- Hangs from a palletizing robot's forearm, 2 m from the shoulder, so weight counts. It holds the drive that turns the load.
- Datum: pivot axis and middle plane; x forward, y up, z toward the rod.
- Pivot: Ø55 seats from 52 to 81 on both sides, each with four M5 on Ø70 under a Ø86 cap.
- Drive, put in from below on a vertical axis at x 170: spigot Ø120, flange at y −80, sixteen M6 on Ø134; its motor, 80 square, rises to y 140.
- Rod pin at x 210, y 160: Ø30 × 25, collar at z 103, M12 screw behind. The rod pulls 4.8 kN at z 125.
- Far side: switch M12 × 1, 62 from the pivot, 20° below forward; cable clip, M6, at x 90, y −48.
- Underside: Ø8 gauge hole at x 98, z −65.
- Load: 100 kg below the drive. 300 a year.

Weight so far out decides for aluminium. At this volume the shape is a sand casting in A356, with one core for the space between the cheeks and the motor's room.

Two cheeks, 27 mm thick, straddle the forearm and run into a ring of Ø164. The ring leaves 22 mm of wall round the drive's Ø120 bore, with room for the M6 threads.

The rod pulls only on one side and high up. So the near cheek rises to a horn, and a quarter of a column, Ø164 outside and Ø126 inside, stands up from the ring beneath it. The other side stays open round the motor. A three-cornered window lightens the near cheek.

The horn's boss is 61 mm long: 26 for the pin and 35 of M12 thread, as aluminium needs a long one. Both pivot seats and the pin's seat are finished in one set-up, since they set the load's level.

CAD program (CadQuery, mm):

```python
"""Wrist housing."""

import math
import cadquery as cq

TOOL_AHEAD = 170
FRONT_PIN = (210, 160)
DRAFT, STOCK, BLEND = 1.5, 3, 3  # sand castings: degrees, machining stock, radius of inside corners
LEAD_IN, SPOT_FACE = 0.5, 2  # on every seat and spigot; under screw heads and nuts on cast faces
PITCH = {5: 0.8, 6: 1}
TAP_DRILL = {5: 4.2, 6: 5}
DRILL_POINT = 140
ZERO_GAUGE = 8  # the pin or key that sets an axis to its zero


def polar(r, degrees, centre=(0, 0)):
    return centre[0] + r * math.cos(math.radians(degrees)), centre[1] + r * math.sin(math.radians(degrees))


def ring(pcd, count, start=0, centre=(0, 0)):
    return [polar(pcd / 2, start + 360 * k / count, centre) for k in range(count)]


def tangent(point, centre, r, hand):
    """Where a line from the point touches the circle; hand 1 is anticlockwise from the point."""
    dx, dy = point[0] - centre[0], point[1] - centre[1]
    return polar(r, math.degrees(math.atan2(dy, dx) + hand * math.acos(r / math.hypot(dx, dy))), centre)


def spun(outline):
    """A solid of revolution about Z from (radius, z) corners."""
    return cq.Workplane("XZ").polyline(outline).close().revolve(360, (0, 0, 0), (0, 1, 0))


def boss(d, start, end, centre=(0, 0), draft=DRAFT):
    """A cast round, d across at start, that narrows by the draft toward end."""
    tip = d / 2 - abs(end - start) * math.tan(math.radians(draft))
    return spun([(0, start), (d / 2, start), (tip, end), (0, end)]).translate((*centre, 0))


def upright(d, start, end):
    """A cylinder on the J4 axis, between two heights in Y."""
    return cq.Workplane("XZ", origin=(TOOL_AHEAD, start, 0)).circle(d / 2).extrude(start - end)


def outline_at(z, points):
    return cq.Wire.makePolygon([(x, y, z) for x, y in points], close=True)


def drafted(outline, depth):
    """A solid that goes down from the outline and narrows by the draft, with sharp corners."""
    inset = depth * math.tan(math.radians(DRAFT))
    tip = outline.offset2D(-inset, "intersection")[0].moved(cq.Location((0, 0, -depth)))
    return cq.Workplane(obj=cq.Solid.makeLoft([outline, tip], True))


def facing(z):
    """A workplane at height z that looks away from the middle; below the middle its y runs along -Y."""
    return cq.Workplane(cq.Plane((0, 0, z), (1, 0, 0), (0, 0, 1 if z > 0 else -1)))


def seat(d, depth):
    """The outline of an H7 seat with a lead-in."""
    r = d / 2
    return [(0, LEAD_IN), (r + LEAD_IN, LEAD_IN), (r + LEAD_IN, 0), (r, -LEAD_IN), (r, -depth), (0, -depth)]


def blind(d, core, depth, drilled):
    """The outline of a hole, d across to its depth, with the core drilled deeper."""
    point = drilled + core / 2 / math.tan(math.radians(DRILL_POINT / 2))
    return [(0, LEAD_IN), (d / 2, LEAD_IN), (d / 2, -depth), (core / 2, -depth), (core / 2, -drilled), (0, -point)]


def tap(d, depth):
    return blind(d, TAP_DRILL[d], depth, depth + 3 * PITCH[d])


def ream(d, depth):
    return blind(d, d - 0.2, depth, depth + 3)


CENTRE = [(0, 0)]


def cutters(face, outline, spots=CENTRE):
    """Like holes that start on the face."""
    cutter = spun(outline).val()
    return face.pushPoints(spots).eachpoint(lambda place: cutter.moved(place), useLocalCoordinates=True)


J4_CASE_SPOTS = ring(134, 16, 11.25)
SWITCH_RADIUS = 62
SWITCH_ANGLE = -20
SWITCH_SIZE = (12, 50)
PIN_D, PIN_BOSS, PIN_SEAT = 30, 68, 25  # rod pins
PIVOT_BOSS = 86
BEARING = (30, 55, 17)
CAP_SPOTS = ring(70, 4)
RING_D, RING_BELOW, RING_TOP, RING_BORE, COLUMN_BORE, COLUMN_ROOF = 164, -80, -45, 120, 126, 120  # ring round J4, and the quarter column that rises from it
CHEEK_INNER, CHEEK_OUTER, CHEEK_FACE, CHEEK_HEEL = 52, 79, 81, (82, RING_BELOW)
HORN_BOSS, COLUMN_REAR, COLUMN_EDGE = (42, 103), 165, ((RING_TOP, 2), (135, 45))  # boss: from, to; the column's slanting front edge
STRUT_WINDOW = [(82, -29), (164, -29), (164, 86)]
SWITCH_SPOT, SWITCH_SEAT = polar(SWITCH_RADIUS, SWITCH_ANGLE), CHEEK_OUTER - SPOT_FACE


def wrist_casting():
    r, low = PIVOT_BOSS / 2 - 1, RING_BELOW - STOCK
    heel, toe = (CHEEK_HEEL[0] + 6, low), (TOOL_AHEAD, low)
    column = upright(RING_D, RING_TOP, FRONT_PIN[1]).intersect(
        cq.Workplane("YZ", origin=(COLUMN_REAR, 0, 0))
        .polyline([*COLUMN_EDGE, (FRONT_PIN[1], COLUMN_EDGE[1][1] + 2), (FRONT_PIN[1], 100), (RING_TOP, 100)])
        .close()
        .extrude(RING_D)
    )

    # the near cheek carries the horn
    near = (
        cq.Workplane("XY", origin=(0, 0, CHEEK_INNER))
        .polyline([(0, 0), tangent(heel, (0, 0), r, -1), heel, toe, (TOOL_AHEAD, 100), FRONT_PIN, polar(PIN_BOSS / 2 - 2, 135, FRONT_PIN)])
        .close()
        .extrude(CHEEK_OUTER - CHEEK_INNER, taper=DRAFT)
    )
    rest = (TOOL_AHEAD - 30, RING_TOP - 1)
    far = drafted(
        outline_at(-CHEEK_INNER, [tangent(heel, (0, 0), r, -1), heel, toe, (TOOL_AHEAD, rest[1]), rest, tangent(rest, (0, 0), r, 1)]),
        CHEEK_OUTER - CHEEK_INNER,
    )

    window = outline_at(CHEEK_OUTER + 4, STRUT_WINDOW)
    window = window.fillet2D(16, [v for v in window.Vertices() if v.Y < 0])
    window = window.fillet2D(4, [max(window.Vertices(), key=lambda v: v.Y)])

    wrist = (
        near.union(far)
        .union(upright(RING_D, low, RING_TOP))
        .union(column)
        .cut(drafted(window, CHEEK_OUTER + 5 - CHEEK_INNER))
        .cut(upright(COLUMN_BORE, RING_TOP, COLUMN_ROOF))
        .cut(upright(RING_BORE - 2 * STOCK, low, RING_TOP))
    )
    for side in (1, -1):
        wrist = wrist.union(boss(PIVOT_BOSS + 1, side * CHEEK_INNER, side * (CHEEK_FACE + STOCK)))
    wrist = wrist.union(boss(PIN_BOSS + 1, HORN_BOSS[0], HORN_BOSS[1] + STOCK, FRONT_PIN, 1.1))

    # the column's rear face on the near cheek, then the roof of the column's bore
    wrist = wrist.edges(
        cq.selectors.BoxSelector((COLUMN_REAR - 0.1, 0, CHEEK_OUTER - 0.1), (COLUMN_REAR + 0.1, 100, CHEEK_OUTER + 0.1))
    ).fillet(2)
    return wrist.edges("%CIRCLE").filter(lambda e: abs(e.Center().y - COLUMN_ROOF) < 0.1).fillet(BLEND)


# the ring's underside and the horn's boss are faced
wrist = wrist_casting().intersect(
    cq.Workplane("XY").box(1000, 1000, 1000, centered=(True, False, False)).translate((0, RING_BELOW, HORN_BOSS[1] - 1000))
)

# pivot: cap faces, shaft seats and cap screws
for side in (1, -1):
    face = facing(side * CHEEK_FACE)
    wrist = (
        wrist.cut(face.circle((PIVOT_BOSS + 6) / 2).extrude(STOCK + 1))
        .cut(cutters(face, seat(BEARING[1], CHEEK_FACE - CHEEK_INNER + LEAD_IN)))
        .cut(cutters(face, tap(5, 12), CAP_SPOTS))
    )

# below: adapter, J4 case screws and zero pin
below = cq.Workplane("XZ", origin=(TOOL_AHEAD, RING_BELOW, 0))
wrist = (
    wrist.cut(cutters(below, seat(RING_BORE, RING_TOP - RING_BELOW + LEAD_IN)))
    .cut(cutters(below, tap(6, 16), J4_CASE_SPOTS))
    .cut(cutters(below, ream(ZERO_GAUGE, 12), [(-72, -65)]))  # a gauge joins the zero pin to the tool's dowel hole
)

# horn: pin seat and pin screw
pin_floor = HORN_BOSS[1] - PIN_SEAT - 1
wrist = wrist.cut(cutters(facing(HORN_BOSS[1]), seat(PIN_D, PIN_SEAT + 1), [FRONT_PIN])).cut(
    facing(pin_floor).pushPoints([FRONT_PIN]).circle(12 / 2).extrude(HORN_BOSS[0] - pin_floor - LEAD_IN)
)

# far cheek: clip for the J4 leads, limit switch and its nut
switch = facing(-SWITCH_SEAT).pushPoints([(SWITCH_SPOT[0], -SWITCH_SPOT[1])])
wrist = (
    wrist.cut(cutters(facing(-CHEEK_OUTER), tap(6, 14), [(90, 48)]))
    .cut(switch.circle(22 / 2).extrude(SPOT_FACE + STOCK + 1))
    .cut(switch.circle(SWITCH_SIZE[0] / 2).extrude(CHEEK_INNER - SWITCH_SEAT - LEAD_IN, combine=False))
)

result = wrist
```
